Six posts carry the lamp tower of an indoor robot above its upper deck, on a circle of 112 mm radius.

Requirements, with heights from the deck's top face:
- The deck is 3 mm thick. Directly under each post, below the deck, stands another post with an M6 thread 14 mm deep in its top; the deck is clamped between the two.
- The tower's foot plate rests on the posts at 129 mm. It is 5 mm thick, with 6.6 mm holes for M6 x 16 screws from above.
- A 100 N push at the head, 1,138 mm above the deck, is the worst load.
- The posts are tightened from the side with a spanner, between electrical units.
- 1,800 are needed a year.

The push gives 100 × 1.138 = 114 N m, so the most loaded of six posts sees 2 × 114 / (6 × 0.112) = 340 N. On an M6 stud of 20 mm² that is 17 MPa. The push also bends each post's ends with 100 / 6 × 129 / 2 = 1,075 N mm, about 100 MPa on the stud's 4.77 mm core, so M6 is enough.

I take 12 mm hexagon bar in free-cutting steel: the flats are there for the spanner, and at 1,800 a year the lathe does the rest quickly. The body is 129 mm between its faces. A 12 mm M6 stud at the foot passes the 3 mm deck and leaves 9 mm in the post below, so one part clamps the deck and continues the column of posts with no separate screw. The top is tapped M6, 14 mm deep, for the 11 mm of screw that comes through the foot plate. Zinc plating keeps rust off.

The part in CadQuery (millimetres):

```python
"""Tower post."""

import math
import cadquery as cq


def tan(angle):
    return math.tan(math.radians(angle))


PITCH = {3: 0.5, 4: 0.7, 5: 0.8, 6: 1}
CORE = {d: d - p for d, p in PITCH.items()}
SPARE_DRILL = 3.5  # pitches of drilled hole under a blind thread
DECK_T = 3
UPPER_DECK_Z = 289
UPPER_DECK_TOP = UPPER_DECK_Z + DECK_T
FOOT_Z = 421
POST_AF, POST_STUD, POST_THREAD = 12, 12, 14
TOWER_POST = FOOT_Z - UPPER_DECK_TOP


def tapped_depth(d, thread):
    return thread + SPARE_DRILL * PITCH[d]


def blind_thread(d, thread):
    """The room of a hole that goes down from z = 0 and ends in the drill's point; a thread has its tap drill under it."""
    r, low = CORE[d] / 2, tapped_depth(d, thread)
    return (
        cq.Workplane("XZ")
        .polyline([(0, 0), (d / 2, 0), (d / 2, -thread), (r, -thread), (r, -low), (0, -low - r / tan(59))])
        .close()
        .revolve(360, (0, 0), (0, 1))
    )


length = TOWER_POST

stud = cq.Workplane("XY").circle(6 / 2).extrude(-POST_STUD).faces("<Z").edges().chamfer(0.8)

result = (
    cq.Workplane("XY")
    .polygon(6, POST_AF / math.cos(math.radians(30)))
    .extrude(length)
    .cut(blind_thread(6, POST_THREAD).translate((0, 0, length)))
    .union(stud)
)
```
